We need the frame that joins a prosthetic hand's thumb and finger-drive plate to its wrist. Datum, mm: wrist axis x=y=0, z fingerward, y backward.

- Drive plate: bears on our face y -7.5, M3 at (x,z) (-2,77),(19,73). Leaning puts in 500 N wristward at y -0.5. Motors fill the space behind this face.
- Wrist plate: face z 22, M3 at (x,y) (-9,-11),(14,-11).
- Thumb bracket: hub radius 7.5, z 35 to 44.5, swings 75° on a ø6 bolt at (-24,-19), M5×0.5 below the hub. ø3 stop pin above it at (-27.04,-14.66). 40 N acts 95 mm out, along z.
- Detent plunger: ø7.44×14, along x at y -19, z 39.5, tip x -17.5, with a ø7×19 spring behind and a ø2.5 retaining pin at (x,z) (-6.7,35.45).
- Reed switch: ø2.7, along y at (-22,38.5).
- Palm shell: M2.5 at (-2.4,27.6), face y -22.5; 6 wide hook under an edge at (-1,64).

Dry, greased; 100 yearly.

The thumb's 40 N at 95 mm is 3.8 Nm. Two ears carry it about 15 mm apart, so each sees roughly 250 N. With at least 2.5 mm of metal on both sides of the bolt and 5 mm of height, the upper ear is at about 10 MPa beside the bolt. It works hardest in bending, at its neck by the wall: 5 mm high and 5.8 mm deep, with the bolt 8.6 mm off its middle, the neck alone would see about 85 MPa. 7075-T6 yields at about 500. Ears and plunger bore must line up, so everything is milled from one piece of 7075.

The plunger runs in a reamed 7.5 mm bore, 16 mm long. Behind it the bore narrows to 7.3 mm for the spring and ends blind against 2 mm of metal.

The wall to the drive plate is 5 mm thick. The hook's slot and a lightening window leave 11.4 mm of its width. There 500 N, acting 9.5 mm off the wall's middle, gives about 110 MPa. Countersinks keep the M3 heads flush. The foot thickens to 7 mm, so the wrist screws have 2 mm of metal on each side.

The part in build123d (millimetres):

```python
"""Rear chassis."""

import math
from build123d import *

SINK_D = 6.72
PIN_D = 2.5
TIGHT = -0.02
PIN_SEAT_D = PIN_D + TIGHT
CHASSIS_FRONT = -7.5
CHASSIS_SCREWS = [(-2, 77), (19, 73)]
PALM_THREAD = 7.5
FOOT_THREAD = 6
CORNER_R = 2.6  # inside corners of milled outlines
WRIST_FACE = 17
PLATE_T = 5
PLATE_TOP = WRIST_FACE + PLATE_T
WALL_FRONT, FOOT_FRONT, BLOCK_FRONT, CAM_FRONT, WALL_TOP = -12.5, -14.5, -22.5, -23.7, 81
FOOT_SCREWS = [(-9, -11), (14, -11)]
SWING_X = -24
THUMB_Y = -19
BOLT_D, EAR_R, EAR_BOTTOM, HUB_BOTTOM, HUB_TOP, EAR_TOP, HUB_R = 6, 5.5, 28.8, 35, 44.5, 49.5, 7.5
STOP_D = 3
STOP_R = 5.3
STOP_ANGLE = 125
CAM_D = 7.5
CAM_L = 14
CAM_Z = 39.5
CAM_LIFT = 1
CAM_SPRING_L = 19
CAM_FLAT = 2.7
CAM_PIN_AT = -3.2
REED_X, REED_Z, REED_D, REED_WALL = -22, 38.5, 2.7, -11
CAM_REAMED, CAM_TOP = CAM_L + 2, HUB_TOP
CAM_TIP = SWING_X + HUB_R - CAM_LIFT
CUFF_TOP = 24.2
PALM_SCREW = (-2.4, 27.6)
HOOK_X = -1
HOOK_Z = 64
HOOK_W = 6
CUT = Mode.SUBTRACT
X, Y, Z = Vector(1, 0, 0), Vector(0, 1, 0), Vector(0, 0, 1)
sin, cos = (lambda a: math.sin(math.radians(a))), (lambda a: math.cos(math.radians(a)))
CAM_PIN = (CAM_TIP + CAM_L + CAM_PIN_AT, CAM_FRONT, CAM_Z - CAM_FLAT - PIN_D / 2 - 0.1)
STOP_PIN = (SWING_X + STOP_R * cos(STOP_ANGLE), THUMB_Y + STOP_R * sin(STOP_ANGLE))


def outline(plane, lobes):
    """A face bounded, anticlockwise, by tangents from lobe to lobe: (u, v) is a corner, (u, v, r) a circle, hollow if r < 0."""
    lobes, runs, edges = [(*c, 0)[:3] for c in lobes], [], []
    for (u, v, r), (p, q, s) in zip(lobes, lobes[1:] + lobes[:1]):
        t = math.atan2(q - v, p - u) - math.asin((s - r) / math.hypot(p - u, q - v))
        runs.append(((u + r * math.sin(t), v - r * math.cos(t)), (p + s * math.sin(t), q - s * math.cos(t)), t))
    for (u, v, r), before, after in zip(lobes, runs[-1:] + runs, runs):
        if r:
            t = before[2] + math.copysign((math.copysign(1, r) * (after[2] - before[2])) % math.tau, r) / 2
            edges.append(Edge.make_three_point_arc(before[1], (u + r * math.sin(t), v - r * math.cos(t)), after[0]))
        edges.append(Edge.make_line(after[0], after[1]))
    return plane * Face(Wire(edges))


def polygon(plane, corners):
    """A face through corners, anticlockwise; (u, v, r) is a corner filleted to r."""
    lobes = []
    for a, b, c in zip(corners[-1:] + corners, corners, corners[1:] + corners[:1]):
        if len(b) == 3 and b[2]:
            p, q = ((Vector(*e[:2]) - Vector(*b[:2])).normalized() for e in (a, c))
            centre = Vector(*b[:2]) + (p + q) * (b[2] / abs(p.cross(q).Z))
            b = (centre.X, centre.Y, math.copysign(b[2], q.cross(p).Z))
        lobes.append(b)
    return outline(plane, lobes)


def rectangle(plane, u0, u1, v0, v1, r=0):
    return polygon(plane, [(u0, v0, r), (u1, v0, r), (u1, v1, r), (u0, v1, r)])


def at_y(y):
    """The (x, z) plane at y; it faces the palm side."""
    return Plane.XZ.offset(-y)


def boss(at, along, d, length, mode=Mode.ADD):
    add(Solid.make_cylinder(d / 2, length, Plane(tuple(at), z_dir=tuple(along))), mode=mode)


def sink(at, along, d, angle=90):
    add(Solid.make_cone(d / 2, 0, d / 2 / math.tan(math.radians(angle / 2)), Plane(tuple(at), z_dir=tuple(along))), mode=CUT)


def hole(at, along, d, depth):
    boss(at, along, d, depth, CUT)


def tapped(at, along, d, pitch, depth):
    """A blind thread; the tap drill goes two pitches further."""
    hole(at, along, d, depth)
    hole(at, along, d - pitch, depth + 2 * pitch)
    sink(Vector(*at) + along * (depth + 2 * pitch), along, d - pitch, 140)


left, cam_end = SWING_X + HUB_R + 1, CAM_TIP + CAM_L + CAM_SPRING_L
with BuildPart() as part:
    extrude(polygon(at_y(CHASSIS_FRONT), [(left, PLATE_TOP), (18, PLATE_TOP), (18, EAR_BOTTOM, 5), (24, 40, 5), (24, WALL_TOP, 5), (-7, WALL_TOP, 4), (-7, 60, 5), (left, EAR_TOP)]), amount=CHASSIS_FRONT - WALL_FRONT)
    extrude(rectangle(at_y(CHASSIS_FRONT), left, cam_end + 2, PLATE_TOP, CAM_Z), amount=CHASSIS_FRONT - FOOT_FRONT)
    block = [(-6.5, CUFF_TOP), (1.7, CUFF_TOP), (1.7, CAM_Z - 6.5, CORNER_R), (6, CAM_Z - 6.5), (6, CAM_Z), (left, CAM_Z), (left, EAR_BOTTOM), (-6.5, EAR_BOTTOM, CORNER_R)]
    extrude(polygon(at_y(CHASSIS_FRONT), block), amount=CHASSIS_FRONT - BLOCK_FRONT)
    barrel = [(left, CAM_Z - 4), (-11.5, CAM_Z - 4, CORNER_R), (-9, CAM_Z - 6.5), (cam_end + 2, CAM_Z - 6.5), (cam_end + 2, CAM_TOP, 2), (left, CAM_TOP)]
    extrude(polygon(at_y(CHASSIS_FRONT), barrel), amount=CHASSIS_FRONT - CAM_FRONT)
    blend = [(left + 2.5, WALL_FRONT - 4.2, -4.2), (left + 3, WALL_FRONT)]
    for z0, z1, root in ((EAR_BOTTOM, HUB_BOTTOM, [(left, BLOCK_FRONT)]), (HUB_TOP, EAR_TOP, blend)):
        ear = [(SWING_X, THUMB_Y, EAR_R), *root, (left, CHASSIS_FRONT), (SWING_X - EAR_R, CHASSIS_FRONT)]
        extrude(outline(Plane.XY.offset(z0), ear), amount=z1 - z0)
    web = [(SWING_X - EAR_R, HUB_BOTTOM), (left, EAR_BOTTOM), (left, EAR_TOP), (SWING_X - EAR_R, HUB_TOP), (REED_X - 3, HUB_TOP, CORNER_R), (REED_X - 3, HUB_BOTTOM, CORNER_R)]
    extrude(polygon(at_y(CHASSIS_FRONT), web), amount=CHASSIS_FRONT - REED_WALL)
    extrude(rectangle(at_y(CHASSIS_FRONT), 8, 18, 47, 64, 4), amount=10, mode=CUT)
    extrude(rectangle(at_y(CHASSIS_FRONT), HOOK_X - HOOK_W / 2 - 1.8, HOOK_X + HOOK_W / 2 + 1.8, HOOK_Z - 5, HOOK_Z, 1.6), amount=10, mode=CUT)
    hole((SWING_X, THUMB_Y, HUB_TOP), Z, BOLT_D, 10)
    hole((SWING_X, THUMB_Y, HUB_BOTTOM), -Z, 5, 10)
    hole((*STOP_PIN, HUB_TOP), Z, STOP_D + TIGHT, 10)
    hole(CAM_PIN, Y, PIN_SEAT_D, CHASSIS_FRONT - CAM_FRONT)
    hole((left, THUMB_Y, CAM_Z), X, CAM_D - 0.2, cam_end - left)
    hole((left, THUMB_Y, CAM_Z), X, CAM_D, CAM_REAMED)
    hole((REED_X, CHASSIS_FRONT, REED_Z), -Y, REED_D + 0.1, 5)
    tapped((PALM_SCREW[0], BLOCK_FRONT, PALM_SCREW[1]), Y, 2.5, 0.45, PALM_THREAD)
    for x, y in FOOT_SCREWS:
        tapped((x, y, PLATE_TOP), Z, 3, 0.5, FOOT_THREAD)
    for x, z in CHASSIS_SCREWS:
        hole((x, WALL_FRONT, z), Y, 3.4, 10)
        sink((x, WALL_FRONT, z), Y, SINK_D)

result = part.part
```
